A hot gas nozzle hangs by two ears in an aluminium head block. One of these lies under each ear, to slow the heat on its way into the block.

- The ear bears on an area 14 mm wide and 9 mm deep, in a channel 14.5 mm wide.
- From the middle of the ear's width, an M3 screw passes at 2.5 mm to one side and a 3 mm dowel at 4 mm to the other. Both lie midway along the 9 mm.
- Assume 100 °C at the nozzle.
- The needles below must keep their height, so it may not creep or give. If the needles stick as the head is pulled up, each ear presses with 60 N, besides the screw's clamping.
- Up to 2 mm of height is available.
- Need: 200 a year.

A soft insulator would let the nozzle sink as its screw is tightened, so I want a rigid board. Phenolic laminate is stiff, takes 100 °C and conducts about 0.3 W/m K, several hundred times less than the aluminium under it.

The pad covers the whole ear, 14 x 9 mm, so the ear can't tip over an edge. Less its holes, that is about 109 mm², and 60 N makes 0.55 MPa. The screw's clamping is much the greater load: a stainless M3 tightened to about 1.6 kN adds 15 MPa. Phenolic laminate bears over 200 MPa on its face when cold, so even with half of that left at 100 °C there is six times in hand. At 1.5 mm thick it passes 0.3 × 0.000109 / 0.0015 = 0.022 W per degree. The dowel and the screw bridge it, though: in stainless steel, at 15 W/m K, the dowel alone can pass up to 15 × 0.0000071 / 0.0015 = 0.07 W per degree, and the screw adds to that. So the pad slows the heat through the ear's face, but the steel can carry more than the laminate does. A pad of the full 2 mm would cut both figures by a quarter, should the block still get too warm; the needles would then stand 0.5 mm higher.

The holes are 3.4 mm for the screw and 3.1 mm for the dowel. The dowel locates the nozzle in the block; the pad only slips over it. Pads are drilled and routed from sheet taped to a plate, many at a time, with no tool to pay for.

The part in build123d (millimetres):

```python
"""Nozzle insulator."""

from build123d import *

CLEARANCE = {2.2: 2.6, 2.5: 2.9, 2.9: 3.4, 3: 3.4, 4: 4.5, 5: 5.5}  # ISO 273 medium
HEAD_WINDOW = 8.5
NOZZLE = 14
NOZZLE_EAR = (17.5, 4.5)
INSULATOR = (NOZZLE, NOZZLE_EAR[0] - HEAD_WINDOW, 1.5)  # a rigid pad under the whole of each ear
EAR_SCREW_X = -2.5
EAR_DOWEL_X = 4
EAR_DOWEL = (3, 10)


def boss(d, z, *places, mode=Mode.ADD):
    """A cylinder between two heights, at each place."""
    with Locations(*(places or [(0, 0)])):
        with Locations((0, 0, sum(z) / 2)):
            Cylinder(d / 2, abs(z[1] - z[0]), mode=mode)


def bore(d, z, *places):
    boss(d, z, *places, mode=Mode.SUBTRACT)


with BuildPart() as pad:
    Box(*INSULATOR, align=(Align.CENTER, Align.CENTER, Align.MIN))
    bore(CLEARANCE[3], (0, INSULATOR[2]), (EAR_SCREW_X, 0))
    bore(EAR_DOWEL[0] + 0.1, (0, INSULATOR[2]), (EAR_DOWEL_X, 0))

result = pad.part
```
